Design the cutting blade of a hand chopper that is struck with the palm.

- It works in a round cup of 73.9 mm bore and turns 24 degrees between strokes, tilting slightly. Keep at least 1.5 mm from the wall.
- Height 0 is the cup's floor. The edge starts at 35 mm and ends on the floor, level all along.
- A loose wiper plate, slotted to suit the blade, lies at 41.8 mm, with ribs up to 50.8 mm. It must not fit upside down.
- A plastic carrier holds the blade's top. At full stroke the carrier's disc must stay above the wiper's ribs, and it may grip only the blade's top 7 mm.
- Blows reach 300 N; clinging food pulls down with about 15 N.
- Onion, lemon, salt, hot water; food contact.
- Quantity: 200,000 a year.

Separate straight blades would each have to be placed and held. One strip folded five times gives six runs, averaging 9 mm apart, in a single piece, and the folds help it stand upright.

The strip is 301 spring stainless, 0.4 mm thick: hard enough for an edge and springy enough to recover. It is 52 mm tall, which leaves 1.2 mm between the carrier's disc and the wiper's ribs at full stroke. The folds reach 33.2 mm from the axis, 3.7 mm short of the wall. The bends have a 2.6 mm radius on the middle line, over six thicknesses, so the hard strip doesn't crack.

The edge is bevelled 15 degrees on both sides, ground while the strip is flat. A 2.5 mm hole at the tip of each fold, 3 mm below the top, lets the carrier's plastic lock through it.

One end run is shorter, so the wiper fits only one way up. Both end runs are free, and a hard piece right under one could buckle it.

CAD program (CadQuery, mm):

```python
"""Blade. Its edge is at z = 0, which starts 35 mm above the cup's floor and ends on it."""

from math import radians, tan
import cadquery as cq

UP = cq.Vector(0, 0, 1)
FOLD_PITCH = 9
FOLD_W = 5.6
BEND_R = 2.6
FOLD_TIPS, FRONT_END = (24, -31, 33, -31, 24), (-19, 25.5)
BACK_END = (-13, -25)  # shorter, so that the wiper won't go on upside down
BLADE_T, BLADE_H, BEVEL, EDGE_LAND = 0.4, 52, 15, 0.04  # bevelled on both sides
EMBED, KEY_HOLE_D = 6, 2.5  # a hole in each fold


def blade_path():
    """The blade's middle line; each fold has a short flat at its tip, on which the punch for its hole lands"""
    folds = [(tip, row * FOLD_PITCH + side * FOLD_W / 2) for row, tip in enumerate(FOLD_TIPS, -2) for side in (-1, 1)]
    return cq.Wire.makePolygon([cq.Vector(x, y, 0) for x, y in (BACK_END, *folds, FRONT_END)]).fillet(BEND_R)


def strip(path):
    """The ground strip, folded along a path."""
    half, land = BLADE_T / 2, EDGE_LAND / 2
    rise = (half - land) / tan(radians(BEVEL))
    start, along = path.positionAt(0), path.tangentAt(0)
    return (
        cq.Workplane(cq.Plane(origin=start, xDir=along.cross(UP), normal=along * -1))
        .polyline([(-land, 0), (land, 0), (half, rise), (half, BLADE_H), (-half, BLADE_H), (-half, rise)])
        .close()
        .sweep(path, transition="transformed")
    )


def key_holes():
    """The carrier's plastic flows through a hole in each fold."""
    return [(tip, row * FOLD_PITCH, BLADE_H - EMBED / 2) for row, tip in enumerate(FOLD_TIPS, -2)]


blade = strip(blade_path())
for hole in key_holes():
    blade = blade.cut(cq.Workplane("YZ", origin=hole).circle(KEY_HOLE_D / 2).extrude(BEND_R / 2, both=True))

result = blade
```
